The lower lip's sensor stands ahead of the mouth, on a carrier that rides with the wearer's jaw.

- The carrier clamps to the outer faces of two jaw links, 198 mm apart, with one M5 bolt and a 25 mm washer on each side.
- With the bolts slack, it must swing about them and slide. Its front goes from no more than 135 mm to at least 195 mm ahead of the bolts.
- The sensor's foot is held by a 5 mm stud, 12 mm left of the middle, on a flat that faces forward. The stud's 10 mm head is behind it.
- Sensor and mount weigh about 67 g and stand within 70 mm of the front. The jaw has to carry all of it, so mass counts.
- Sweat, and handling at every change of performer.
- Volume: ten a year.

A U of strip standing on edge reaches both links and is stiffest against the sensor's weight. The section is 25.4 × 1.9 mm, just wider than the clamp washers.

Each leg has a slot with 70 mm between its end centres and 5.4 mm wide, which leaves 10 mm of strip above and below. The front therefore moves from 130 to 200 mm ahead of the bolts.

The legs turn inward in steps of 12, 24, 20 and 34° to a front flat about 66 mm wide. A square U of the same reach would need 80 mm more strip, about 10 g. The stud's hole is 5.2 mm.

At full reach the sensor's 0.66 N acts 270 mm from the bolts. That is 0.18 N m, under 1 MPa in the slotted legs, so stiffness and handling set the section.

The hoop is laser cut from 6061-T6 and bent from the ends inward at a 6 mm radius, about three thicknesses. The rear corners are rounded to 8 mm, and it is anodised black.

Laser cutting leaves the edges square and sharp, and hands meet them at every change of performer. The outline and both slots are therefore broken by 0.3 mm on both faces before the strip is bent. That leaves a flat 24.8 mm wide, so the clamp washers reach 0.1 mm over the breaks above and below, which costs no grip.

CAD program (build123d, mm):

```python
"""Lower hoop."""

import math
from build123d import *

HOOP_T = 1.9
HOOP_BEND_R = 6
LINK_Y, LINK_T = 96, 3
SLOT = 5.4
HOOP_WIDE, HOOP_END_R = 25.4, 8
HOOP_EDGE_BREAK = 0.3  # on both faces of the outline and slots, which hands meet
LOWER = dict(pitch=-1.8, half=LINK_Y + LINK_T, rear=-82, slot=(-70, 0), first=36, facets=[(34, 12), (52, 24), (34, 20)], wedge=(12, 0), lead_z=4, swing=[-23, 33])
STUD_SLOT = 5.2
FAR = 200


def sin(degrees):
    return math.sin(math.radians(degrees))


def cos(degrees):
    return math.cos(math.radians(degrees))


def facing(x, y, z, turn, rise=0):
    """A place with z along the direction given by turn from the front and rise, and x level."""
    return Pos(x, y, z) * Rot(0, 0, turn + 90) * Rot(90 - rise, 0, 0)


def corners(start, heading, facets, way):
    """The corners of a bent strip's inner face."""
    points = [start]
    for length, bend in facets:
        heading += way * bend
        points.append((points[-1][0] + length * cos(heading), points[-1][1] + length * sin(heading)))
    return points


def hoop_path(hoop):
    half = [(hoop["rear"], hoop["half"]), *corners((hoop["first"], hoop["half"]), 0, hoop["facets"], -1)]
    return [(x, -y) for x, y in half] + half[::-1]


def hoop_wedge(hoop):
    return facing(hoop_path(hoop)[len(hoop["facets"]) + 1][0], *hoop["wedge"], 0)


def bent_strip(path, thickness, bend_r, low, high):
    """A strip whose inner face follows the path, from height low to high."""
    points = [Vector(p) for p in path]
    normals = [(b - a).normalized().cross(Vector(0, 0, 1)) for a, b in zip(points, points[1:])]
    mitres = [normals[0], *((a + b) / (1 + a.dot(b)) for a, b in zip(normals, normals[1:])), normals[-1]]
    outer = [p + m * thickness for p, m in zip(points, mitres)]
    with BuildPart() as strip:
        with BuildSketch(Plane.XY.offset(low)) as section:
            Polygon(*outer, *points[::-1], align=None)
            for line, radius in ((points, bend_r), (outer, bend_r + thickness)):
                fillet([section.vertices().sort_by_distance(p)[0] for p in line[1:-1]], radius)
        extrude(amount=high - low)
    return strip.part


def through_sheet(edge):
    return abs(edge.length - HOOP_T) < 0.01


size = LOWER

with BuildPart() as part:
    add(bent_strip(hoop_path(size), HOOP_T, HOOP_BEND_R, -HOOP_WIDE / 2, HOOP_WIDE / 2))
    fillet(part.edges().filter_by(Axis.Y).group_by(Axis.X)[0], HOOP_END_R)
    with BuildSketch(Plane.XZ):
        with Locations((sum(size["slot"]) / 2, 0)):
            SlotCenterToCenter(size["slot"][1] - size["slot"][0], SLOT)
    extrude(amount=FAR, both=True, mode=Mode.SUBTRACT)
    cut_faces = part.faces().filter_by(lambda face: any(map(through_sheet, face.edges())))
    chamfer(cut_faces.edges().filter_by(through_sheet, reverse=True), HOOP_EDGE_BREAK)
    with Locations(hoop_wedge(size)):
        Hole(STUD_SLOT / 2, 5)

result = part.part
```
